Background: a belt drives a scrubbing roller from a motor above it. A flat stainless guard plate covers the belt from outside. Its edge towards the rest of the machine is still open, and wet lint gets in.

Close the top, one side and the upper part of the other side. A separate floor piece closes the bottom, and that other side up to 25 mm above the roller's axis.

Origin: roller axis, on the end plate's outer face.
- Guard plate: inner face 30 mm out; from −76 to +82 mm across, −53 to +155.4 mm in height.
- Motor pulley: flange 36 mm across, its outer face 23 mm out, 141.4 mm above the origin; belt tensioning raises it by up to 1 mm.
- Guard spacers: 8 mm hexagons at +74 mm across.
- When the deck is raised, a body cover hangs 29 mm out, from 165 mm upwards.
- Water, disinfectant, no load but handling.
- 400 a year.

The pulley's flange reaches 159.4 mm, higher than the guard plate's edge, so the top has to stand above the plate. I set its outer face at 165.4 mm. With 2 mm sheet that leaves 4 mm over the flange, and 3 mm when the belt is tensioned.

One strip of 304, laser cut and bent twice, makes all three sides and is welded to the guard plate. A fourth side bent on would close the frame round the press tool, which is why the floor stays a separate piece. The strip is 29.8 mm deep, so it ends 0.2 mm short of the end plate and does not rub on it.

At full lift the top edge would meet the body cover. The top's outer 3 mm are therefore cut away, and the sides slope back to meet it over the 8 mm below, which leaves 2 mm of clearance there. That cut alone would leave an open slot above the guard plate, 154 mm long and 8 mm high, where lint gets in and a fingertip can reach the running pulley. A strip of the same sheet, 154 × 9.3 mm, closes it. It runs aslant from under the top's cut edge to the guard plate's upper edge. Its long edges are bevelled to lie flat, and its upper corners rounded to 3 mm to suit the bends. It is welded in all round, and the seam under the top is dressed flush on the outside. The strip stays 2.8 mm clear of the pulley's flange with the belt tensioned, and keeps the 2 mm to the body cover. The long side's inner face is at +80 mm, just clear of the spacers.

CAD program (FreeCAD, mm):

```python
"""Guard rim.

x runs across from the middle of the roller deck, z up from the floor, and -y outward. The brief's origin lies at (80, -409, 75).
"""

import FreeCAD as App
import Part
from FreeCAD import Vector

ROLLER_R = 75
DECK_HALF = 162
END_HALF = 168
END_LOW = 22
GUARD_Y = 439
BELT_SPAN = 141.4
MOTOR_Z = ROLLER_R + BELT_SPAN
GUARD_TOP, RIM_X, RIM_W, RIM_JOINT = MOTOR_Z + 14, 4, 29.8, 100


def plate(corners, along):
    """A polygon extruded along a vector."""
    return Part.Face(Part.makePolygon(corners + corners[:1])).extrude(along)


def bends(shape, z):
    """The edges along y at height z."""
    return [e for e in shape.Edges if e.BoundBox.YLength > 1 and abs(e.CenterOfMass.z - z) < 0.01]


top = GUARD_TOP + 10
t = 2
r = 1.5 * t  # inner radius of the bends
foot, head = Vector(0, -GUARD_Y, GUARD_TOP), Vector(0, 3 - GUARD_Y, top - 2)  # the closing strip's outer face
across = Vector(0, 2 * (head - foot).Length / (head.z - foot.z), 0)  # its 2 mm sheet, measured level

profile = [
    (DECK_HALF, END_LOW), (DECK_HALF, top), (RIM_X, top), (RIM_X, RIM_JOINT),
    (RIM_X + t, RIM_JOINT), (RIM_X + t, top - t), (DECK_HALF - t, top - t), (DECK_HALF - t, END_LOW),
]
rim = plate([Vector(x, -GUARD_Y, z) for x, z in profile], Vector(0, RIM_W, 0))
rim = rim.makeFillet(r + t, bends(rim, top))
rim = rim.makeFillet(r, bends(rim, top - t))

# clears the side cover when the deck is up
rim = rim.cut(plate([foot, head, Vector(0, head.y, top), Vector(0, foot.y, top)], Vector(END_HALF, 0, 0)))

# The closing strip keeps lint and fingers from the pulley
strip = plate([foot, head, head + across, foot + across], Vector(DECK_HALF - RIM_X - 2 * t, 0, 0))
rim = rim.fuse(strip.translated(Vector(RIM_X + t, 0, 0))).removeSplitter()

result = rim
Part.show(result)
```
